A small tracked robot has a welded aluminium hull, open at the top, and we need the part that lets its 8 mm deck be screwed down on a gasket and taken off again. The hull is 236 mm wide outside, with 8 mm side walls and 4 mm end sheets, of which the front one, the upper bow, slopes up and back at 45 degrees. Its level top edge runs from the stern's outer face (zero) to 477 mm ahead. The deck has holes for countersunk M5x16 screws 104 mm to each side of the centreline, at 12, 87, 162, 237, 312, 387 and 462 mm from the stern, and two more 35 mm to each side at 12 mm. The gasket is 1 mm thick, and 0.85 mm when compressed. Gear hanging from the deck must pass down between 40 and 443 mm from the stern, up to 93 mm either side of centre. Rain and hose water must stay out; 30 are needed a year.

The deck needs a flat seat and threads, and the hull's edges, 4 and 8 mm wide, are too narrow for both. I cut one closed frame from 10 mm 5052 plate, which welds to the hull. A laser cuts it out without tooling. Welding can warp the frame by more than the 0.15 mm that the gasket gives, so its top is milled flat afterwards, down to the 8 mm drawn.

Its outer edge follows the hull, 236 by 477 mm. The opening is 194 by 437 mm, so the hanging gear passes with at least 4 mm to spare at each side. That leaves side strips 21 mm wide, which reach 13 mm inside the walls. The screws at 104 mm therefore stand clear of the 8 mm walls and their welds.

The sixteen M5 threads go right through. A 16 mm screw spends 8 mm in the deck and 0.85 mm in the gasket, so 7.15 mm is left to engage and no tip sticks out below. The threads open into the hull, and water could creep down them, so each screw is set in medium thread locker. It seals the thread, still lets the screw be undone, and is renewed whenever the deck has been off. The threads are cut after welding, so that heat cannot pull them out of place.

CAD program (FreeCAD, mm):

```python
"""Hull rim, as milled. The stern's outer face lies at y = 335 and ahead is toward -y; z = 0 is the underside, which is welded to the hull."""

import FreeCAD as App
import Part
from FreeCAD import Vector


def grid(xs, ys):
    return [(x, y) for x in xs for y in ys]


hull_half = 118
deck_z = 180
deck_t = 8
rim_t = 8
gasket_gap = 0.85
rim_z = deck_z - deck_t - gasket_gap - rim_t
stern_y = 335
bow_tip = (-197, 108)
bow_top = (bow_tip[0] + rim_z - bow_tip[1], rim_z)  # the upper bow slopes at 45 degrees
opening_half, opening_y = 97, (-121, 316)
deck_screws = grid((-104, 104), (-127, -52, 23, 98, 173, 248, 323)) + grid((-35, 35), (323,))


def block(x, y, height, r):
    """A box on z = 0 with rounded upright edges."""
    box = Part.makeBox(x[1] - x[0], y[1] - y[0], height, Vector(x[0], y[0], 0))
    return box.makeFillet(r, [e for e in box.Edges if e.BoundBox.ZLength > height / 2])


front = bow_top[0]
thickness = rim_t
holes = 5

rim = block((-hull_half, hull_half), (front, stern_y), thickness, 2)
opening = block((-opening_half, opening_half), opening_y, thickness, 6)
screws = [Part.makeCylinder(holes / 2, thickness, Vector(x, y, 0)) for x, y in deck_screws]

result = rim.cut([opening] + screws)
Part.show(result)
```
